- Iron body of the electromagnet that releases a 24 V holding brake. Datum: its pole face, distances rearward.
- Armature: 66 across, 0.2 ahead of the face.
- Coil on a bobbin: bore 35.2, outside 52.6, 22 long, under 0.8 of resin; its leads go rearward at 155 degrees.
- All at radius 30.2: six springs of 4.8, 16.2 long in place between armature and body, at 30, 110, 150, 230, 270 and 350 degrees; six spacers of 5, from 10 degrees, every 60.
- M3 screws come through the spacers at 10, 130 and 250 from the front, to 8.8. At 70, 190 and 310, M3 screws pass from the back into the motor.
- Two 1.1 wires pass along the rim at 90 degrees.
- Room: 69 across; a fixed boss at 28.3. The motor's shaft, 17.7 across, turns through the middle.
- 5,000 a year.

Flux has to run round the coil, so the body is a pot of low-carbon steel. The shape is round and the holes are many, which favours bar: 11SMnPb30, turned, then milled from both ends and zinc plated.

- The coil's groove runs from 35 to 53.6 and is 22.8 deep, bobbin plus resin.
- The back is 4.5 thick. At the inner pole's edge it offers π x 35 x 4.5 = 495 mm² to the flux.
- An outside of 68 leaves a rim 7.2 thick for springs, spacers and screws. The 5.1 spring pockets come within 0.85 of the coil's groove.
- Spring pockets are 16 deep. Spacers stand in seats 2 deep, which hold them upright.
- The closing screws get 6.8 mm of thread.
- An open channel, 2.7 deep, carries the wires along the rim.
- Length 27.3 leaves 1 mm to the boss.

The model, in FreeCAD:

```python
"""Brake magnet body. z = 0 is the pole face."""

import math
import FreeCAD as App
import Part
from FreeCAD import Vector

LEAD_IN = 0.4
CLEAR = {2.5: 2.9, 3: 3.4, 4: 4.5, 5: 5.5, 6: 6.6}
PITCH = {2.5: 0.45, 3: 0.5, 4: 0.7, 5: 0.8, 6: 1, 10: 1.5}
BRAKE_D = 68
BRAKE_BORE = 20
BRAKE_CIRCLE_R = 30.2
MAGNET_BODY_L = 27.3
SPACER_SEAT_D = 5.1
SPACER_SEAT_L = 2
CLOSING_ANGLES, MOUNTING_ANGLES, CLOSING_THREAD_L, HEAD_HOLE_D, HEAD_HOLE_L = (10, 130, 250), (70, 190, 310), 8, 6, 3
SPRING_ANGLES = [a + side * 20 for a in CLOSING_ANGLES for side in (-1, 1)]
SPRING_POCKET_D = 5.1
SPRING_POCKET_L = 16
GROOVE_IN_D = 35
GROOVE_OUT_D = 53.6
GROOVE_L = 22.8
WIRE_WAY_ANGLE = 90
CHANNEL_D = 8
CHANNEL_R = 35.3
COIL_EXIT_D = 3
COIL_EXIT_L = 8
COIL_EXIT_ANGLE = 155


def polar(r, angle):
    return r * math.cos(math.radians(angle)), r * math.sin(math.radians(angle))


def lean(height, angle):
    return abs(height) * math.tan(math.radians(angle))


CLOSING_SCREWS, MOUNTING_SCREWS, SPRING_PLACES = ([polar(BRAKE_CIRCLE_R, a) for a in angles] for angles in (CLOSING_ANGLES, MOUNTING_ANGLES, SPRING_ANGLES))
SPACER_PLACES = CLOSING_SCREWS + MOUNTING_SCREWS
COIL_EXIT = polar(GROOVE_OUT_D / 2, COIL_EXIT_ANGLE)


def section(points):
    """A half section through the axis from (radius, z) points."""
    corners = [Vector(r, 0, z) for r, z in points]
    return Part.Face(Part.makePolygon(corners + corners[:1]))


def ring_section(bore, d, z0, z1, edge=0):
    a, b = bore / 2, d / 2
    if not edge:
        return section([(a, z0), (b, z0), (b, z1), (a, z1)])
    return section([(a + edge, z0), (b - edge, z0), (b, z0 + edge), (b, z1 - edge), (b - edge, z1), (a + edge, z1), (a, z1 - edge), (a, z0 + edge)])


def turned(face):
    return face.revolve(Vector(0, 0, 0), Vector(0, 0, 1), 360)


def cylinders(places, d, z, length):
    return [Part.makeCylinder(d / 2, length, Vector(x, y, z)) for x, y in places]


def drill_depth(size, thread_depth):
    """The full diameter of a blind tapped hole goes two pitches past its thread."""
    return thread_depth + 2 * PITCH[size]


def tapped_hole(size, depth):
    """A blind thread that runs down from z = 0, with the core hole and the drill's point below it."""
    core = (size - PITCH[size]) / 2
    end = -drill_depth(size, depth)
    return turned(section([(0, 0), (size / 2, 0), (size / 2, -depth), (core, -depth), (core, end), (0, end - lean(core, 20))]))


part = turned(ring_section(BRAKE_BORE, BRAKE_D, 0, MAGNET_BODY_L, LEAD_IN))
part = part.cut(turned(ring_section(GROOVE_IN_D, GROOVE_OUT_D, 0, GROOVE_L)))
part = part.cut(cylinders(SPRING_PLACES, SPRING_POCKET_D, 0, SPRING_POCKET_L))
part = part.cut(cylinders(SPACER_PLACES, SPACER_SEAT_D, 0, SPACER_SEAT_L))

facing_front = App.Rotation(Vector(1, 0, 0), 180)
for x, y in CLOSING_SCREWS:
    hole = tapped_hole(3, CLOSING_THREAD_L)
    hole.Placement = App.Placement(Vector(x, y, SPACER_SEAT_L), facing_front)
    part = part.cut(hole)

part = part.cut(cylinders(MOUNTING_SCREWS, CLEAR[3], 0, MAGNET_BODY_L))
part = part.cut(cylinders(MOUNTING_SCREWS, HEAD_HOLE_D, MAGNET_BODY_L - HEAD_HOLE_L, HEAD_HOLE_L))
part = part.cut(cylinders([COIL_EXIT], COIL_EXIT_D, MAGNET_BODY_L - COIL_EXIT_L, COIL_EXIT_L))
part = part.cut(cylinders([polar(CHANNEL_R, WIRE_WAY_ANGLE)], CHANNEL_D, 0, MAGNET_BODY_L))

result = part.removeSplitter()
Part.show(result)
```
